Near each corner of the cart we need a solid member under the deck for two jobs: a crane's M20 swivel hoist ring screws into it through the deck, and a lashing lug is welded under it.

It bridges a bay 640 mm long between two cross beams. Its top meets the deck's underside, and its outer face lies against the edge channel, which is 88.9 mm high. From the middle of the bay, the hoist ring sits 200 mm towards the cart's centre and the lug 60 to 80 mm to one side. The ring's screw needs 30 mm of thread below the deck.

The empty cart weighs 4.3 t. Count on two rings carrying it all, 21 kN each. The lug can pull down with 32 kN. Rain will get into the hole. 240 a year.

A plain bar does this, so I saw it from S355 flat, 88.9 x 31.75 mm. That matches the channel's height without further machining. At 639.7 mm long it drops into the bay with 0.3 mm to spare.

The M20 thread sets the thickness. It leaves 5.9 mm of steel on each side; a 25.4 mm bar would leave only 2.7. The thread is 30 mm deep, and a 17.5 mm hole carries on right through the bar so that rain drains out below.

As a beam on its two ends, with 21 kN at 120 mm from one of them, it bends with 2.1 kN m. At the tapped hole, counting only the 11.75 mm of width left there, that is about 130 MPa. The lug's 32 kN is worst at 80 mm from the middle on the hoist ring's side, and gives about 155 MPa at the same hole. Drilling and tapping wait until the frame is welded, so that deck and bar share one true thread.

CAD program (CadQuery, mm):

```python
"""Lug bearer. A crane lifts the cart by hoist rings that stand on the deck and screw into these; the holes drain right through. Drawn lying on its side: +y is up, and the cart's centre is towards -x."""

import cadquery as cq

T32 = 31.75
SLOT_PLAY = 0.3
BAND_H = 88.9
BOX = 150
AXLE_BEAM_Y = 885
END_BEAM_Y = 1675
BAY_IN = AXLE_BEAM_Y + BOX / 2
BAY_OUT = END_BEAM_Y - BOX / 2
BAY_Y, BAY_L = (BAY_IN + BAY_OUT) / 2, BAY_OUT - BAY_IN  # the wheel bays
HOIST_Y, HOIST_THREAD = 1080, 30  # M20, through the deck into each lug bearer, for four 2.5 t swivel hoist rings

mouth = (HOIST_Y - BAY_Y, BAND_H / 2, T32 / 2)
bearer = (
    cq.Workplane("XY")
    .box(BAY_L - SLOT_PLAY, BAND_H, T32, centered=(True, True, False))
    .cut(cq.Workplane("XZ", origin=mouth).circle(20 / 2).extrude(HOIST_THREAD))
    .cut(cq.Workplane("XZ", origin=mouth).circle(17.5 / 2).extrude(BAND_H))
)

result = bearer
```
